A camera ball tilts in a cast housing, and on landing strikes the ground. This part must then spare its bearings.

Datum: the tilt axis; angles from straight down, positive aft, lens level.

- Housing: bore 64.4, 9 deep from its mouth.
- Ball: skirt 55 in diameter. Behind the mouth, from 3.8 to 7.3 deep, it has a lug of 60.6 diameter from -78 to 32 degrees.
- Tilt runs from -20 to 90 degrees. The ball goes in at 120 and must not come out within the range.
- Let it move 0.8 radially and outward, then take up to 560 N upward. End the tilt just beyond -20.
- The arm above has an open lead channel, 29 to 33 wide, from 33 to 49.5 above the axis. Close it, flush with the arm's face, which lies 0.5 behind the mouth and curves toward the ball above 44 (radius 9); leads pass down its middle, between two ribs 12.2 apart that end 1.1 behind the face, and on through an opening of that width in the housing's wall.

400 a year.

It is a bayonet ring. A lip 3 mm thick, with a bore of 56.6 mm, surrounds the skirt; behind it a wall 5.1 mm deep surrounds the lug. The gaps to lip and wall are 0.8 mm. On landing the skirt meets the lip above, and the lug hooks behind the lip below. Above the axis the lip's gap begins 27.5 × sin 26.5° = 12 mm aft of the top. An upward load must bear alike on both sides of the top, so forward of it only 12 mm count too, and behind the middle 12 mm of these 24 the housing is open for the leads. The cast housing backs the other 12 mm, and the lip's chamfer leaves 2.6 mm of its thickness to bear. There 560 N gives a mean of 560 / (12 × 2.6) = 18 MPa, where PA12 stands over 40.

The lip has a gap from 40.5° to 153.5°, which matches the lug at a tilt of 120° with 1.5° to spare at each end. At 90° the lug still has 28° behind the lip.

A block fills 60° of the space behind the lip and stops the lug 2° beyond the -20° position.

A 1 mm tongue grows from the top of the ring and closes the arm's channel, following its curved face. The ring's thin wall is cut away there for the leads.

Lip, block and tongue in one piece suit powder printing in PA12. The ring is 64.2 mm across and bonded in.

CAD program (CadQuery, mm):

```python
"""Bump ring. It is bonded into the mouth of the ball's housing: a lip with a gap at the back, through which the ball's lug goes in, and a block on which the lug rests for a landing.
Its tongue closes the arm over the leads. The tilt axis is y, with x forward and z up; the mouth lies at y = -15.3 and opens toward +y."""

import math
import cadquery as cq

BOND = 0.1  # glue line
PLAY = 0.3  # on the diameter or width of a seat in a sintered piece
LEAD_IN = 0.4
CHORD = 250
LARGE_MOTOR = dict(d=35, h=16, foot=4.5, stator=28, tube=17, race=15, wide=4, pilot=12, shaft=10, bore=8.4, screw=2.5, foot_r=10, bell_r=9.5)  # 2804
TILT_RANGE = (-20, 90)
CUP_R = 28.5
CUP_Z = (53, 80)
CAST_WALL = 1.2
ARM_WALL = 1.5
ARM_BLEND, ARM_CORNER, ARM_FOOT_Z, ARM_DECK_Z, ARM_COVER = 9, 12, 30.5, 49.5, 1
BUMP_GAP = 0.8
BUMP_R = 27.5
BUMP_LIP = 3
BUMP_LUG = 3.5
BUMP_LUG_R = 30.3
BUMP_SEAT = 32.2
BUMP_ARC, BUMP_ENTRY = (-78, 32), 120  # the lug's ends from straight down, and the tilt at which it goes in, 30 degrees outside the range
ARM_ROWS = [(16, 26, -41.5), (25, 21.5, -41.5), (34, 18, -40), (44, 16, -36), (53, 16.5, -31), (62, 19, -27), (70, 20, -24)]  # z, half width, outer face
RING_Y = (-43, -15.3)
RING_R = (28, 34)
WEB_Y = -30.5


def box_between(x, y, z):
    return (
        cq.Workplane("XY")
        .box(x[1] - x[0], y[1] - y[0], z[1] - z[0], centered=False)
        .translate((x[0], y[0], z[0]))
    )


def circle_of(radius, count, start=0):
    return [(radius * math.cos(a), radius * math.sin(a)) for a in (math.radians(start + 360 * k / count) for k in range(count))]


def sector(z, inner, outer, start, end):
    """Part of a ring at height z, between two radii and two angles."""

    def at(radius, angle):
        return radius * math.cos(math.radians(angle)), radius * math.sin(math.radians(angle))

    middle = (start + end) / 2
    return (
        cq.Workplane("XY", origin=(0, 0, z))
        .moveTo(*at(inner, start))
        .lineTo(*at(outer, start))
        .threePointArc(at(outer, middle), at(outer, end))
        .lineTo(*at(inner, end))
        .threePointArc(at(inner, middle), at(inner, start))
        .close()
    )


def turned(points):
    """A ring about z through (radius, z) points."""
    return cq.Workplane("XZ").polyline(points).close().revolve(360, (0, 0, 0), (0, 1, 0))


TILT_MOTOR = cq.Location(cq.Plane(origin=(0, WEB_Y, 0), xDir=(0, 0, -1), normal=(0, 1, 0)))


def bell_holes(motor):
    return circle_of(motor["bell_r"], 4, 45)


def arm_section(z, half, outer, inset):
    x, y, r = half - inset, outer + inset, ARM_CORNER - inset
    return (
        cq.Workplane("XY", origin=(0, 0, z))
        .moveTo(x, 0)
        .lineTo(x, y + r)
        .tangentArcPoint((x - r, y), relative=False)
        .lineTo(r - x, y)
        .tangentArcPoint((-x, y + r), relative=False)
        .lineTo(-x, 0)
        .close()
        .val()
    )


def arm_body(inset):
    return cq.Workplane(obj=cq.Solid.makeLoft([arm_section(*row, inset) for row in ARM_ROWS]))


def throat(grow=0):
    """The room for the ball, which shapes the arm's inner face and its curve toward the ball."""
    y, z, x = RING_Y[1] - 0.5 - grow, CUP_Z[0] + grow, RING_R[1] + 1
    return (
        box_between((-x, x), (y, y + 2 * CUP_R), (z - CUP_Z[0], z))
        .edges("<Y and >Z")
        .fillet(ARM_BLEND + grow)
    )


def arm_channel(play=0):
    """The arm's hollow, which is open toward the ball."""
    housing = cq.Workplane("XZ").circle(BUMP_SEAT + CAST_WALL + play).extrude(2 * RING_R[1], both=True)
    return (
        arm_body(ARM_WALL + play)
        .intersect(box_between((-CHORD, CHORD), (-CHORD, CHORD), (ARM_FOOT_Z + play, ARM_DECK_Z - play)))
        .cut(housing)
    )


BUMP_Z = RING_Y[1] - WEB_Y  # the mouth of the tilt motor's housing, from the motor's foot
CUP_RIB_X = abs(bell_holes(LARGE_MOTOR)[0][0])  # from the middle to each of the two ribs in the arm's channel

bore, wall, seat, groove, (first, last) = BUMP_R + BUMP_GAP, BUMP_LUG_R + BUMP_GAP, BUMP_SEAT - BOND, BUMP_LUG + 2 * BUMP_GAP, BUMP_ARC
under, stop, half = BUMP_Z - BUMP_LIP, first + TILT_RANGE[0] - 2, CUP_RIB_X - CAST_WALL / 2 - PLAY / 2
lip = (
    turned([(bore + LEAD_IN, BUMP_Z), (bore, BUMP_Z - LEAD_IN), (bore, under), (wall, under), (wall, under - groove), (seat, under - groove), (seat, BUMP_Z)])
    .cut(sector(BUMP_Z, BUMP_R, wall, first + BUMP_ENTRY - 1.5, last + BUMP_ENTRY + 1.5).extrude(-BUMP_LIP))
    .union(sector(under, bore, seat - BOND, stop - 60, stop).extrude(-groove))
    .cut(box_between((-CHORD, 0), (-half, half), (0, under)))  # the leads' way
)
tongue = (
    arm_channel(PLAY / 2)
    .intersect(throat(ARM_COVER))
    .union(box_between((-half, half), (RING_Y[1] - BUMP_LIP, RING_Y[1]), (wall, RING_R[1] + 4)))
    .cut(throat())
)

result = cq.Workplane(obj=lip.val().moved(TILT_MOTOR)).union(tongue)
```
